We need a bearing housing for the upright intermediate shaft of a two-stage belt drive. It hangs in the open fork of a steel plate and must slide at least 1 mm each way along x to tension the first belt. Height 0 is 1.5 mm above the shaft's upper pulley.

- Bearings: two of 10 x 26 x 8, middles at 5.5 and 40. The lower one must hold the shaft up and down.
- Fork: 33.6 mm wide across y. The plate's top is at +10, with M4 threads at x −7.3 and +6.7 from the shaft axis, y ±28; +x points away from the first belt's motor.
- The fork's closed end lies 16.8 mm from the shaft axis on the first belt's motor side, with the motor's flank at 17.3 mm above it; a round flange stands 20 mm away on the other side.
- The belts pull 100 N at −7 and, the opposite way, 249 N at −21.5.

The shaft turns at up to 1,680 rpm. Clean and dry. One for each robot, 600 a year.

Moments about the upper bearing give (249 × 61.5 − 100 × 47) / 34.5 = 308 N on the lower one before the belts' preload, so the load is modest and space decides the shape. The body is a block of 31 x 33 mm, 44 high, which fits the fork and leaves 2.5 mm of wall beside the bearings.

Two wings, 7 mm thick and 72 mm across the tips, rest on the plate at +10. Four slots in them let it slide about 1.9 mm away from the motor, which tightens the belt, and 1.3 mm back to the fork's closed end.

Both bearings go in from the top. The lower is pressed into its seat and shut in between a 1.5 mm lip and a circlip, so it fixes the height. The upper has a sliding seat of 26.02 mm and can't fight it. I mill it from 6061 flat bar and cut both seats and the groove in one set-up, so that they line up.

The part in OpenSCAD (millimetres):

```openscad
// Idler housing. It hangs through the fork of the J4 motor plate, close over the pulleys. The lower bearing is shut in between a lip and a circlip, the upper one floats.

$fn = 96;

eps = 0.01;
LEAD_IN = 0.5;
DECK = 400;
BEARING_6000 = [10, 26, 8];
PLATE_T = 4;
SLOT_TRAVEL = 4;
IDLER_Z = 394;
IDLER_H = 44;
IDLER_LIP = 1.5;
IDLER_BLOCK = [31, 33];
IDLER_WING = 7;
IDLER_SPAN = 72;
IDLER_SCREW_Y = 28;
CIRCLIP_GROOVE = [27.2, 1.3];
CLEAR_4 = 4.5;

module bore(d, z0, z1) {
    translate([0, 0, z0])
        cylinder(d = d, h = z1 - z0);
}

// A bore with a lead-in at its mouth.
module seat(d, mouth, floor) {
    rotate_extrude()
        polygon([
            [0, floor],
            [d / 2, floor],
            [d / 2, mouth - LEAD_IN],
            [d / 2 + LEAD_IN + eps, mouth + eps],
            [0, mouth + eps]
        ]);
}

TIGHT = 0.02;

module tension_slots(xs, y) {
    for (x = xs, side = [-1, 1])
        translate([x, side * y])
            hull()
                for (end = [-1, 1])
                    translate([end * SLOT_TRAVEL / 2, 0])
                        circle(d = CLEAR_4);
}

CIRCLIP_Z = IDLER_LIP + BEARING_6000[2];
IDLER_WAY = 23;
IDLER_SLOTS = [-7, 7];
WING_Z = DECK + PLATE_T - IDLER_Z;

module idler_plan(span, slots = []) {
    difference() {
        offset(r = 4)
            square([IDLER_BLOCK[0] - 8, span - 8], center = true);
        tension_slots(slots, IDLER_SCREW_Y);
    }
}

difference() {
    union() {
        linear_extrude(IDLER_H)
            idler_plan(IDLER_BLOCK[1]);
        translate([0, 0, WING_Z])
            linear_extrude(IDLER_WING)
                idler_plan(IDLER_SPAN, IDLER_SLOTS);
    }
    seat(BEARING_6000[1] + TIGHT, IDLER_H, CIRCLIP_Z);
    bore(BEARING_6000[1] - TIGHT / 2, IDLER_LIP, CIRCLIP_Z + eps);
    bore(CIRCLIP_GROOVE[0], CIRCLIP_Z, CIRCLIP_Z + CIRCLIP_GROOVE[1]);
    bore(IDLER_WAY, -eps, IDLER_H + eps);
}
```
